Two of these go in each cabinet, one along the top of each long face, so 600 a year. The rail ties the end panels together, holds the worktop down and carries the upper track of the sliding doors. Its outer edge is in plain view on oak furniture.

Take mid-length and the case's outer face as datum. The ends' inner faces are 1107 apart. Each end has three 8 mm dowels standing out 24, at 18, 50 and 82 behind the outer face and 9 below the worktop. The track is 26 wide and bears upwards 18 below the worktop. Its 3 mm screws are 22.75 behind the outer face, at ±160 and ±480, and go in up to 13.5.

The worktop, 32 thick, can be fixed anywhere behind the track. Two people may lift the whole cabinet, up to 100 kg, by its worktop. Dry rooms.

A flat strip does all three jobs. I choose solid oak, 1107 x 100 x 18 mm: the visible edge is real oak and needs no band, and the part is only planed, sawn and drilled. The 100 mm width takes the three dowels with 18 mm from the outer ones to the edges.

The dowel holes are 26 mm deep for 24 mm of dowel, so glue has somewhere to go.

Four 4 mm screws pass up into the worktop, 67 mm behind the outer face. That is clear of the track, so the worktop can come off with the track in place. Lifting 100 kg puts 981 N on the eight screws of both rails, about 123 N each. Their heads are countersunk into the underside, where hands and laptops pass.

Pilots for the track are 2 mm wide and 15 mm deep, and stop 3 mm short of the upper face. Clear varnish finishes it.

The part in FreeCAD (millimetres):

```python
"""Rail. Underside up, show edge toward +y.

The origin is the centre of the strip, so the case's outer face is at y = 50.
RAIL_Y, TOP_SCREW_Y and TRACK_Y are measured from the middle of the case's width.
"""

import FreeCAD as App
import Part
from FreeCAD import Vector

CASE_L = 1143
CASE_W = 584
PLY = 18
INSIDE_L = CASE_L - 2 * PLY
RAIL_W = 100
RAIL_Y = (CASE_W - RAIL_W) / 2
DOWEL_D, DOWEL_L, DOWEL_IN_END, DOWEL_YS = 8, 36, 12, (-32, 0, 32)
RAIL_DOWEL_DEPTH = DOWEL_L - DOWEL_IN_END + 2
TOP_SCREW_XS, TOP_SCREW_Y = (-480, -160, 160, 480), 225
PILOT = {3: 2, 3.5: 2.5, 4: 2.8, 4.8: 3.4}  # by screw size
CLEARANCE, HEAD = {3: 3.4, 3.5: 4, 4: 4.5, 4.8: 5.5, 8: 9}, {3: 6, 3.5: 7, 4: 8}
PILOT_DEPTH = 15
TRACK_W = 26
TRACK_T = 2.5
TRACK_SCREW_XS = (-480, -160, 160, 480)
DOOR_SETBACK = 2
LANE = TRACK_W - TRACK_T
TRACK_Y = CASE_W / 2 - DOOR_SETBACK - PLY / 2 - LANE / 2

rail = Part.makeBox(INSIDE_L, RAIL_W, PLY, Vector(-INSIDE_L / 2, -RAIL_W / 2, -PLY / 2))

down = Vector(0, 0, -1)
holes = []
for x in TOP_SCREW_XS:
    top = Vector(x, TOP_SCREW_Y - RAIL_Y, PLY / 2)
    holes.append(Part.makeCylinder(CLEARANCE[4] / 2, PLY, top, down))
    holes.append(Part.makeCone(HEAD[4] / 2, 0, HEAD[4] / 2, top, down))  # 90 degrees
for x in TRACK_SCREW_XS:
    top = Vector(x, TRACK_Y - RAIL_Y, PLY / 2)
    holes.append(Part.makeCylinder(PILOT[3] / 2, PILOT_DEPTH, top, down))
for end in (-1, 1):
    for y in DOWEL_YS:
        start = Vector(end * INSIDE_L / 2, y, 0)
        holes.append(Part.makeCylinder(DOWEL_D / 2, RAIL_DOWEL_DEPTH, start, Vector(-end, 0, 0)))

result = rail.cut(holes)
Part.show(result)
```
